Users bolt their grippers to this face of a robot, change them often, and wipe it bare. Depths are behind the outer face.
- Tool side, ISO 9409-1-31.5-4-M5: pilot Ø40 h8; recess Ø20 H7, 6 deep; four M5 on Ø31.5 at 45°; dowel hole Ø5 H7 on the same circle at 90°, 7 deep. A tool's own pilot seat is 2 mm deep.
- Robot side: reducer output face at 13.5, with a Ø57 pilot standing 9 mm proud of its housing; six M3 threads on Ø47 from 30°; Ø4 dowel hole at radius 23.5, 0°; Ø4 zeroing hole at radius 25, 180°. The dowel must be pressed in on this side of the joint.
- Load: 5 kg, 50 mm in front and 50 mm off the axis; 16 N m of torque.
- 300 a year.

Paint or plating would wear off where tools are changed, so the flange is bare stainless 303, which also turns well. It is turned from both ends, and its holes are made in one clamping.

The ISO pilot stands 2.5 mm out from the body, more than a tool's 2 mm seat, so tools bear on the outer face and not on the step. Behind it the body is Ø63. Its rim reaches 2 mm over the reducer's Ø57 pilot, with 3 mm of wall, and centres the flange.

The six M3 screws sit in Ø6 counterbores, 3.5 mm deep, in the step round the pilot. Their edge is 0.5 mm outside it, and the heads lie below the surface, out of the tool's way. At 16 N m each carries 16 / 0.0235 / 6 = 113 N. The M5 threads are 8.5 mm deep and stay blind. A Ø14 hole runs through the middle.

The part in build123d (millimetres):

```python
"""Tool flange."""

import math
from collections import namedtuple
from build123d import *

FLANGE_DISTANCE = 86.5
LEAD_IN = 0.5
PLAY = 0.04
PRESS = 0.02
Thread = namedtuple("Thread", "pitch core clear head key")
METRIC = {3: Thread(0.5, 2.5, 3.4, 5.5, 2.5), 4: Thread(0.7, 3.3, 4.5, 7, 3), 5: Thread(0.8, 4.2, 5.5, 8.5, 4),
          6: Thread(1, 5, 6.6, 10, 5), 8: Thread(1.25, 6.8, 9, 13, 6), 10: Thread(1.5, 8.5, 11, 16, 8), 12: Thread(1, 11, 12.5, 18, 10)}
WRIST_FACE = 51
Reducer = namedtuple("Reducer", "od thick pcd count screw start body nose below out_z out_d out_pcd out_count out_screw race proud shaft reach bore in_pcd in_screw", defaults=(0, 0, 0))
REDUCER = {1: Reducer(147, 11, 132, 12, 5, 15, 115, 115, 32.5, 25, 88, 72, 12, 5, 88, 3, 54, 39.5, 36, 45, 4),
           2: Reducer(130, 10, 120, 12, 5, 15, 110, 70, 5, 53, 84, 66, 8, 8, 84, 3, 14, 27),
           3: Reducer(101, 7, 93, 12, 4, 15, 85, 56, 3, 37.5, 66, 52, 12, 5, 66, 3, 14, 25),
           4: Reducer(84, 7, 74, 12, 3, 15, 64, 64, 28.5, 20, 48, 40, 12, 3, 48, 3, 32, 35.5, 19, 25.5, 3),
           5: Reducer(72, 8, 65, 8, 3, 22.5, 58, 30, 2, 29.5, 40, 32, 6, 3, 40, 3, 8, 17),
           6: Reducer(60, 5, 70, 4, 4, 45, 58, 52, 18, 22, 57, 47, 6, 3, 40, 9, 8, 41)}  # square flange
PILOT = 2  # depth of the recess that centres a piece on a reducer
CLOCK_DOWEL = (4, 8)
ZERO_PIN = 4
ZERO_DEPTH = 6
ZERO_AT = {1: (93, 0), 2: (60, -30), 3: (54.5, 0), 5: (41, 35), 6: (25, 180)}  # radius and angle about the joint
SKIM = 2
FLANGE_D, FLANGE_PILOT, FLANGE_STEP, FLANGE_RECESS, RECESS_DEPTH, FLANGE_PCD, DOWEL = 63, 40, 2.5, 20, 6, 31.5, 5
FLANGE_THICK = FLANGE_DISTANCE - WRIST_FACE - REDUCER[6].out_z


def ring(diameter, count, centre=(0, 0), start=0):
    turns = [math.radians(start + 360 * k / count) for k in range(count)]
    return [(centre[0] + diameter / 2 * math.cos(t), centre[1] + diameter / 2 * math.sin(t)) for t in turns]


def polar(radius, angle, centre=(0, 0), aside=0):
    cos, sin = math.cos(math.radians(angle)), math.sin(math.radians(angle))
    return centre[0] + radius * cos - aside * sin, centre[1] + radius * sin + aside * cos


def arcs(outline):
    """Start, middle and end of the outline's arc on each of its discs."""
    pairs = zip(outline, outline[1:] + outline[:1])
    leave = [math.atan2(b[1] - a[1], b[0] - a[0]) - math.acos((a[2] - b[2]) / math.dist(a[:2], b[:2])) for a, b in pairs]
    found = []
    for k, (u, v, r) in enumerate(outline):
        turn = (leave[k] - leave[k - 1]) % math.copysign(math.tau, r)
        found.append([(u + r * math.cos(leave[k - 1] + f * turn), v + r * math.sin(leave[k - 1] + f * turn)) for f in (0, 0.5, 1)])
    return found


def wrap(outline):
    if len(outline) == 1:
        return Face(Wire.make_circle(outline[0][2], Plane(origin=outline[0][:2])))
    bows = arcs(outline)
    return Face(Wire([edge for k, bow in enumerate(bows) for edge in (Edge.make_line(bows[k - 1][2], bow[0]), Edge.make_three_point_arc(*bow))]))


def way(side):
    """The direction "+X", "-Y" and so on. On a side, u and v are the other two axes in their order, and levels count outward."""
    return Vector(*(int(side[0] + "1") * (side[1] == axis) for axis in "XYZ"))


def view(side, level):
    plane = {"X": Plane.YZ, "Y": Plane.XZ, "Z": Plane.XY}[side[1]]
    return Plane(way(side) * level, plane.x_dir, plane.z_dir)


def spot(side, level, u=0, v=0):
    return view(side, level).from_local_coords((u, v, 0))


def facing(side, level, u=0, v=0, inward=False):
    """A frame on that side, with its z outward or inward and its x along u."""
    return Plane(spot(side, level, u, v), view(side, 0).x_dir, way(side) * (-1 if inward else 1)).location


def prism(side, outline, start, end, taper=0, mode=Mode.ADD):
    return extrude(view(side, start) * wrap(outline), abs(end - start), dir=way(side) * math.copysign(1, end - start), taper=taper, mode=mode)


def turned(*points, at=Location(), mode=Mode.ADD):
    """A body of revolution about z from (radius, z) corners."""
    section = Face(Wire.make_polygon([(r, 0, z) for r, z in points]))
    return revolve(at * section, Axis.Z.located(at), mode=mode)


Holes = namedtuple("Holes", "name side level spots d depth kind", defaults=("drill",))


def drill_size(holes):
    return {"drill": holes.d, "ream": round(holes.d - 0.2, 1)}.get(holes.kind) or METRIC[holes.d].core


def drilled_depth(holes):
    """How deep the full diameter of the drill goes under a blind thread or a reamed hole."""
    return holes.depth + (3 * METRIC[holes.d].pitch if holes.kind == "tap" else 1)


def machine(*features):
    """Takes cuts and holes out of the piece that is being built."""
    for f in features:
        if isinstance(f, Holes):
            shape = [(0, 0.5), (f.d / 2, 0.5), (f.d / 2, -f.depth), (0, -f.depth)]
            if f.kind in ("tap", "ream"):
                core = drill_size(f) / 2
                shape[3:] = [(core, -f.depth), (core, -drilled_depth(f)), (0, -drilled_depth(f) - 0.6 * core)]
            add([turned(*shape, at=facing(f.side, f.level, *at), mode=Mode.PRIVATE) for at in f.spots], mode=Mode.SUBTRACT)
        elif f.kind in ("fit", "line"):
            u, v, r = f.outline[0]
            turned((0, 0), (r + LEAD_IN, 0), (r, -LEAD_IN), (r, f.floor - f.top), (0, f.floor - f.top), at=facing(f.side, f.top, u, v), mode=Mode.SUBTRACT)
        else:
            prism(f.side, f.outline, f.floor, f.top, mode=Mode.SUBTRACT)


def output_spots(j, centre=(0, 0)):
    return ring(REDUCER[j].out_pcd, REDUCER[j].out_count, centre, 180 / REDUCER[j].out_count)


def output_dowel(j, centre=(0, 0)):
    return ring(REDUCER[j].out_pcd, 1, centre)


def dowel_hole(side, level, spots, depth=CLOCK_DOWEL[1] / 2 + 0.5, d=CLOCK_DOWEL[0]):
    return Holes("dowel hole", side, level, spots, d, depth, "ream")


def zero_hole(j, side, level, depth=ZERO_DEPTH, centre=(0, 0), turn=0):
    return Holes(f"J{j} zero hole", side, level, [polar(ZERO_AT[j][0], ZERO_AT[j][1] + turn, centre)], ZERO_PIN, depth, "ream")


TOOL_SCREWS, DOWEL_SPOT = ring(FLANGE_PCD, 4, start=45), ring(FLANGE_PCD, 1, start=90)


def clearance(name, side, level, spots, screw, depth):
    return Holes(name, side, level, spots, METRIC[screw].clear, depth)


FLANGE_SINK = 3.5
FLANGE_HOLES = [clearance("output screws", "+Z", -FLANGE_STEP, output_spots(6), 3, FLANGE_THICK - FLANGE_STEP),
                Holes("counterbores", "+Z", -FLANGE_STEP, output_spots(6), 6, FLANGE_SINK, "sink"),
                dowel_hole("+Z", -FLANGE_STEP, output_dowel(6), FLANGE_THICK - SKIM, CLOCK_DOWEL[0] - PRESS), zero_hole(6, "+Z", -FLANGE_STEP, FLANGE_THICK - SKIM),
                Holes("tool threads", "+Z", 0, TOOL_SCREWS, 5, 8.5, "tap"),
                Holes("dowel hole", "+Z", 0, DOWEL_SPOT, DOWEL, 7, "ream")]


def recess(diameter, z, toward):
    """Corners of a pilot recess whose floor lies at z, from the floor out to its mouth."""
    return [(diameter / 2, z), (diameter / 2, z + toward * (PILOT - LEAD_IN)), (diameter / 2 + LEAD_IN, z + toward * PILOT)]


def rim(diameter, z0, z1):
    """Corners of an outer face with both edges broken."""
    return [(diameter / 2 - LEAD_IN, z0), (diameter / 2, z0 + LEAD_IN), (diameter / 2, z1 - LEAD_IN), (diameter / 2 - LEAD_IN, z1)]


def spigot(diameter, z0, z1):
    """Corners of an outer face from its root to its lead-in."""
    return [(diameter / 2, z0), (diameter / 2, z1 - math.copysign(LEAD_IN, z1 - z0)), (diameter / 2 - LEAD_IN, z1)]


FLANGE_PROFILE = [(7, -FLANGE_THICK), *recess(REDUCER[6].out_d, -FLANGE_THICK, -1), *rim(FLANGE_D, -FLANGE_THICK - PILOT, -FLANGE_STEP),
                  *spigot(FLANGE_PILOT - PLAY / 2, -FLANGE_STEP, 0), (FLANGE_RECESS / 2 + LEAD_IN, 0), (FLANGE_RECESS / 2, -LEAD_IN), (FLANGE_RECESS / 2, -RECESS_DEPTH), (7, -RECESS_DEPTH)]

with BuildPart() as flange:
    turned(*FLANGE_PROFILE)
    machine(*FLANGE_HOLES)

result = flange.part
```
